- Carries the power plug of a removable drone module into a port on the drone's body.
- Datum: x from the plug's centre, y toward the port, z from the body's skin, which it must slide past without touching.
- Plug: D-sub, flange 30.8 × 12.5 mm with its rear at y = -7.4, centre z = 6.6, holes at x = ±12.5. Body behind it 19.2 × 10.7; solder cups end at y = -14.4, wires leave rearward.
- Module: flat face at y = -22, M3 threads at x = ±12.5, z = 6.6.
- Latch tongue: flat steel on z = 13.1, M2 screws at x = ±6.5, y = -17.6.
- Port's front wall when latched: y = 0.4, solid on each side from x = 16.3 to its sloping flank, which lies at 22 mm at z = 0 and 20 mm at z = 7. The plug bottoms 0.4 mm further on.
- The module pushes or pulls with 39 N and must not rattle.
- Available: rubber cord, 4 mm diameter, 8 mm long, with a modulus of about 9.2 MPa.
- 80 a year.

The holder has to stop the module before the plug bottoms, and keep the latch loaded against 39 N. Two horns reach past the plug to y = 0.1, so they meet the port's wall after 0.3 mm, 0.1 mm before the plug does.

Each horn has a blind bore that ends at y = -6. An 8 mm cord, glued to the bore's floor so that it stays in when the module is off, is squeezed 1.6 mm when latched. Two cords give 2 × 12.6 mm² × 0.2 × 9.2 MPa = 46 N. The squeezed cord swells to 4.5 mm, hence a 4.6 mm bore; that leaves 0.9 mm of wall.

The body is 32 mm wide and starts 0.4 mm above the skin. A pocket clears the plug's back and cups, and a 15 mm wide way lets the wires out behind. Long M3 screws clamp plug and holder to the module together. The tongue's screws get threaded inserts.

Sintered PA12 suits pocket, horns and cross bores in one piece without a mould.

The part in CadQuery (millimetres):

```python
"""Plug holder. Its two horns stop on the port's front wall before the plug bottoms. Their buffers hold the tongue back against the latch with 46 N, where the module pushes with 39 at most"""

import cadquery as cq

DSUB_FLANGE, DSUB_BACK, DSUB_PITCH, DSUB_Z, DSUB_MATED = (30.8, 12.5, 1), (19.2, 10.7, 4), 25, 6.6, 6.4  # D-sub, shell E
WIRE_WAY = (14, 13)
HOLDER_L, HOLDER_W, HOLDER_Z = 14.6, 32, (0.4, 13.1)
PLUG_Y = -DSUB_MATED - DSUB_FLANGE[2]
DOCK_GAP, STOP_PLAY = 0.4, 0.3  # latched, a plug is so far from bottoming (it is fully mated to 0.7), and its holder's horns so far from the port's front wall
HORN_X = (15.7, 22.1)
HORN_Z = 6.8
BUFFER, BUFFER_AT, BUFFER_BORE, BUFFER_SQUEEZE = (4, 8), (18.9, 3.6), 4.6, 1.6
TONGUE_SCREW = (6.5, -17.6)
CLEAR = {2: 2.4, 2.2: 2.7, 2.5: 2.9, 3: 3.4}
INSERT_L = {2: 3, 2.5: 4, 3: 5.7}
SIDES, FAR = (1, -1), 200


def block(width, y, z):
    """A box centred on x, between two values of y and of z."""
    return cq.Workplane("XY", origin=(0, y[0], z[0])).box(width, y[1] - y[0], z[1] - z[0], centered=(True, False, False))


def bores(plane, origin, points, d, depth):
    return cq.Workplane(plane, origin=origin).pushPoints(points).circle(d / 2).extrude(depth)


PLUG_SEATS = [(s * DSUB_PITCH / 2, DSUB_Z) for s in SIDES]
TONGUE_SEATS = [(s * TONGUE_SCREW[0], TONGUE_SCREW[1]) for s in SIDES]
BUFFER_SEATS = [(s * BUFFER_AT[0], BUFFER_AT[1]) for s in SIDES]

(inner, outer), back, tip = HORN_X, PLUG_Y - HOLDER_L, DOCK_GAP - STOP_PLAY
horn = (
    cq.Workplane("XY", origin=(0, 0, HOLDER_Z[0]))
    .polyline([(HOLDER_W / 2 - 2, back + 2), (outer, PLUG_Y), (outer, tip), (inner, tip), (inner, PLUG_Y), (HOLDER_W / 2 - 2, PLUG_Y)])
    .close()
    .extrude(HORN_Z - HOLDER_Z[0])
)

result = (
    block(HOLDER_W, (back, PLUG_Y), HOLDER_Z)
    .edges("|Y")
    .fillet(1.5)
    .union(horn)
    .union(horn.mirror("YZ"))
    .cut(bores("XZ", (0, DOCK_GAP + BUFFER_SQUEEZE, 0), BUFFER_SEATS, BUFFER_BORE, BUFFER[1]))
    .cut(block(DSUB_BACK[0] + 0.6, (PLUG_Y - 7.4, 0), (0, DSUB_Z + DSUB_BACK[1] / 2 + 0.2)))
    .cut(block(WIRE_WAY[0] + 1, (-FAR, 0), (1.8, 9)))
    .cut(bores("XZ", (0, -DSUB_MATED, 0), PLUG_SEATS, CLEAR[3], FAR))
    .cut(bores("XY", (0, 0, HOLDER_Z[1]), TONGUE_SEATS, 2 + 1, -(INSERT_L[2] + 1.5)))
)
```
